Inside the body of a drinks-serving vehicle, four posts carry the top deck and its tray. All four places should take the same piece, 400 a year.

Heights from the post's foot:

- It stands on a steel tube rail 20 mm wide. The battery tray, a 2 mm sheet, lies on the same rail and ends 1 mm from the post's face towards the rail's middle.
- A tapped steel plate, 19 mm square and 6 mm thick, closes its top. The deck lies on that plate, 356.5 mm above the rail.
- An electronics plate lies flat against one side of two of the posts. M4 screws pass right through each post to reach it, at 198 and 338 mm. The two posts belong to separate frames, which may stand 0.5 mm out of line.
- Load on each top: 60 N down, and 25 N sideways when someone pushes the tray.
- The tray should move less than 1 mm under that push.
- Hidden, indoors.

Stiffness decides the section. A square tube of 20 × 20 × 2 mm with rounded corners has a second moment of about 7,400 mm⁴. As a plain cantilever under 25 N it moves 25 × 350³ / (3 × 210,000 × 7,400) = 0.2 mm. Its width matches the rail, so the foot can be welded along its sides, and across the face away from the battery tray. The face towards the tray gets no weld: a 2 mm fillet there would overrun the 1 mm gap and keep the tray from lying flat.

S235 tube is stock material that welds well. It is sawn square to 350.5 mm, which is the height less the 6 mm top plate.

Two cross holes of 5.5 mm run through both walls at 198 and 338 mm. The extra size over an M4 screw takes up the frames' misalignment. Every post gets the holes, so one piece serves all four places; where no screw passes, they vent the closed tube.

The holes are drilled in a jig after welding, and the post is then coated with its frame.

The part in CadQuery (millimetres):

```python
"""Upper post. The cross holes take the electronics plate's screws in the rear posts, and vent the front ones."""

import cadquery as cq

BASE_T = 6
WHITE_Z0 = 250
TOP_Z = 640
DECK_T = 1.5
BRACKET_T = 2
FLOATING_HOLE = 5.5  # for an M4 screw into a weldment
TUBE = 20
TUBE_WALL = 2
TUBE_R = 2.5
RAIL_H = 30
PLATE_SCREW_Z = (480, 620)
FLOOR_TOP = WHITE_Z0 + BRACKET_T
TOP_DECK_Z = TOP_Z - DECK_T
RAIL_TOP = FLOOR_TOP + RAIL_H
UPPER_POST_L = TOP_DECK_Z - RAIL_TOP - BASE_T


def rounded_bar(width, radius):
    return cq.Workplane("XY").rect(width, width).extrude(UPPER_POST_L).edges("|Z").fillet(radius)


screw_holes = (
    cq.Workplane("YZ")
    .pushPoints([(0, z - RAIL_TOP) for z in PLATE_SCREW_Z])
    .circle(FLOATING_HOLE / 2)
    .extrude(TUBE, both=True)
)

post = (
    rounded_bar(TUBE, TUBE_R)
    .cut(rounded_bar(TUBE - 2 * TUBE_WALL, TUBE_R - TUBE_WALL))
    .cut(screw_holes)
)

result = post
```
